The right keel of our floating cargo carrier drags over rock and stumps, and its 6 mm HDPE hull must not wear through. Design the cover for the keel's long middle part. 100 a year.

Datum: the hull's centre plane and the keel's underside.
- The keel's underside lies between 186 and 366 mm from the centre plane. Both flanks lean 3 degrees, so that the keel widens upward. Its lower edges are rounded by 40 mm. Toward the stern joint the underside rises with yours, but over the last 36 mm it curves up faster, to 43 mm above the datum at the joint.
- A stern cover and a bow cover of the same wear material join yours end to end, 2,255 mm apart. They carry all fixings to the hull. Over the last 75 mm before the stern joint, your underside has to rise by 19 mm to meet the stern cover's. That cover has a pocket round a drain plug, 267 mm from the centre plane, open downward and about 75 mm wide at the joint. The pocket's front wall begins in your last 9 mm, where your underside has to rise by 11 mm more.
- Wheel bearing housings on the outboard flank reach down to 51 mm above the datum.
- The laden carrier, 11.3 kN, can ground on this keel. It works in mud, water and sun.

The cover has to slide over rock, shrug off blows and join its two neighbours without fasteners that would catch. HDPE does all three, since it welds to itself. One sheet, vacuum-formed over a block shaped like the cover's inside, needs only a simple tool at 100 a year.

The section is a trough, 4 mm thick, that wraps the underside and both flanks. The flanks' 3 degree lean serves as draft. The trough stands 2 mm off the hull, so that two formed shells that vary a little still nest. When the carrier grounds, it closes up and passes the load to the keel. Over the last 36 mm before the stern joint it cannot do so at once: beside the drain plug's pocket the keel curves away, to 26 mm above the cover at the joint. There the shell and its weld take a blow alone until they have given enough to meet the keel, so look for cracks in that weld after a hard grounding.

Its outer edges are rounded by 30 mm inboard and 40 mm outboard, where following the keel at that distance would take 46. This puts more flat sole on the ground. The flanks end 41 mm above the keel's underside, 10 mm short of the bearing housings. Each end stops 0.2 mm short of its joint line, as a root gap for the weld.

The model, in CadQuery:

```python
"""Right keel skid. x = 0 is the hull's centre plane, and the keel's underside is at z = 205; y runs toward the bow, with the joints at -1155 and 1100."""

import math
import cadquery as cq


def sin(a):
    return math.sin(math.radians(a))


def cos(a):
    return math.cos(math.radians(a))


def tan(a):
    return math.tan(math.radians(a))


TYRE_D = 620
AXLE_Z = TYRE_D / 2
KEEL_Z = 205
FLANGE_Z = 702
HULL_X, HULL_DRAFT = 372, 3  # half width at the axles
TOP_X, STERN_Y, STERN_LEAN = 648, -1257, 9.5
CORNER_R, BILGE_R = 42, 34
HEEL_Y, HEEL_RISE = -1080, 25
TUCK_Z, TUCK = 404, 9
TUNNEL_X, TUNNEL_R = 186, 24
SKID_T = 4
SKID_GAP = 2
SKID_Y = -1155
SKID_ROOT = 0.2
KEEL_SKID_Z = 246
BOW_SKID_Y = 1100
PLUG_X = 267
PLUG_Z = 264
POCKET_R, POCKET_FLARE, POCKET_FILLET, POCKET_EDGE = 37, 8, 12, 3  # an arch in the skid round each plug, open downward


def stern_y(z):
    return STERN_Y + (FLANGE_Z - z) * tan(STERN_LEAN)


def section(points):
    """A prism along the hull, from points in x and z."""
    return cq.Workplane("XZ").polyline(points).close().extrude(1300, both=True)


def hull_body(inset):
    """The right keel as a solid, that far inside the tub's outer face; it runs on past the skid's top and bow joint."""
    top, far = 450, 1200
    heel = KEEL_Z + HEEL_RISE
    low, high = 100, 500
    wall = [(HULL_X - inset / cos(HULL_DRAFT) + (z - AXLE_Z) * tan(HULL_DRAFT), z) for z in (low, high)]
    half = [(TUNNEL_X + inset / cos(HULL_DRAFT) - (z - KEEL_Z) * tan(HULL_DRAFT), z) for z in (low, high)]

    # side profile, rounded at the heel
    hull = (
        cq.Workplane("YZ")
        .polyline([(stern_y(heel), heel), (HEEL_Y, KEEL_Z), (far, KEEL_Z), (far, top), (stern_y(top), top)])
        .close()
        .offset2D(-inset, "intersection")
        .extrude(450)
        .edges("<Z").edges("<Y").fillet(150 - inset)
    )
    # drafted outer side, then the stern corner and the bilge
    hull = (
        hull.intersect(section([(0, low), *wall, (0, high)]))
        .faces("<Y").edges(">X").fillet(CORNER_R - inset)
        .edges("<Z").edges(">X").fillet(BILGE_R - inset)
    )
    # tunnel between the keels
    return (
        hull.cut(section([(-10, low), *half, (-10, high)]))
        .edges("<Z").edges("<X").fillet(TUNNEL_R - inset)
    )


def arch(plane, radius, legs):
    """Round on top, with legs that spread downward."""
    x, y = radius * cos(POCKET_FLARE), radius * sin(POCKET_FLARE)
    foot = x + (legs + y) * tan(POCKET_FLARE)
    return (
        plane.moveTo(x, y)
        .threePointArc((0, radius), (-x, y))
        .lineTo(-foot, -legs)
        .lineTo(foot, -legs)
        .close()
    )


def skid_body(inset):
    """The hull as the skid shows it: a straight stern, with a pocket for the drain plug in the keel."""
    lean = STERN_LEAN + TUCK
    pocket = (
        arch(cq.Workplane("XY", origin=(0, 0, -inset)), POCKET_R + inset, 100)
        .extrude(90)
        .faces("<Z").edges("not <Y").fillet(POCKET_FILLET + inset)
        .rotate((0, 0, 0), (1, 0, 0), 90 + lean)
        .translate((PLUG_X, stern_y(TUCK_Z) + (TUCK_Z - PLUG_Z) * tan(lean), PLUG_Z))
    )
    # the pocket's rim is one smooth loop, picked where it crosses the keel's underside
    rim = cq.selectors.NearestToPointSelector((PLUG_X, SKID_Y + 5, KEEL_Z + 13))
    return hull_body(inset).cut(pocket).edges(rim).fillet(POCKET_EDGE - inset)


ys = (SKID_Y + SKID_ROOT, BOW_SKID_Y - SKID_ROOT)
top = KEEL_SKID_Z

skin = (
    skid_body(-SKID_GAP - SKID_T)
    .intersect(cq.Workplane("XY").box(TOP_X, ys[1] - ys[0], top, centered=False).translate((0, ys[0], 0)))
    .cut(skid_body(-SKID_GAP))
)

result = skin
```
